In a hand-operated power switch, a flat steel fork swings a moulded plastic crossbar through 40 degrees. We need the link between them, standing out radially from the crossbar.

All distances are from the crossbar's axis:
- The crossbar offers a solid block 18 mm wide, from 12.5 to 34 mm. Live copper lies beyond its inner end and both sides, so keep at least 3.5 mm of plastic there.
- At mid-swing the fork's 6 mm thickness lies between 37.2 and 43.2 mm. Its slot is 12.6 mm wide.
- The fork turns about an axis square to the crossbar's, so the contact tilts 20 degrees each way and slides.
- Worst load: 1,000 N sideways from the fork, when contacts have welded and someone forces the handle.
- Life 10,000 operations; 20,000 pieces a year.

A contact that tilts and slides in a flat slot wants a ball. At 12 mm it has 0.6 mm of play in the fork. Its centre is 42 mm from the axis, and over the swing it moves only between 39.5 and 42 mm in height, so the fork always bears near the ball's full diameter.

The shank is 9 mm, leaving 4.5 mm of plastic on each side, and starts at 16.5 mm, leaving 4 mm below. That buries 17.5 mm of it in the block, where knurling lets the moulding grip. At the block's face the bending stress is 1,000 N × 8 mm / 71.6 mm³ = 112 MPa.

Cold heading upsets the ball from wire in one blow. Case hardening 16MnCr5 gives the ball a wearing skin over a tough core. The ball ends in a flat 2.5 mm above its centre.

CAD program (FreeCAD, mm):

```python
"""Ball stud."""

import FreeCAD as App
import Part
from FreeCAD import Vector

STUD_R, STUD_BALL_D, STUD_D, STUD_FOOT, STUD_TOP = 42, 12, 9, 16.5, 44.5

ball = Part.makeSphere(STUD_BALL_D / 2, Vector(0, 0, STUD_R))
above = Part.makeBox(STUD_BALL_D, STUD_BALL_D, STUD_BALL_D,
                     Vector(-STUD_BALL_D / 2, -STUD_BALL_D / 2, STUD_TOP))
ball = ball.cut(above)

# knurled where the crossbar is moulded over it; drawn plain
shank = Part.makeCylinder(STUD_D / 2, STUD_R - STUD_FOOT, Vector(0, 0, STUD_FOOT))
stud = ball.fuse(shank).removeSplitter()

result = stud
Part.show(result)
```
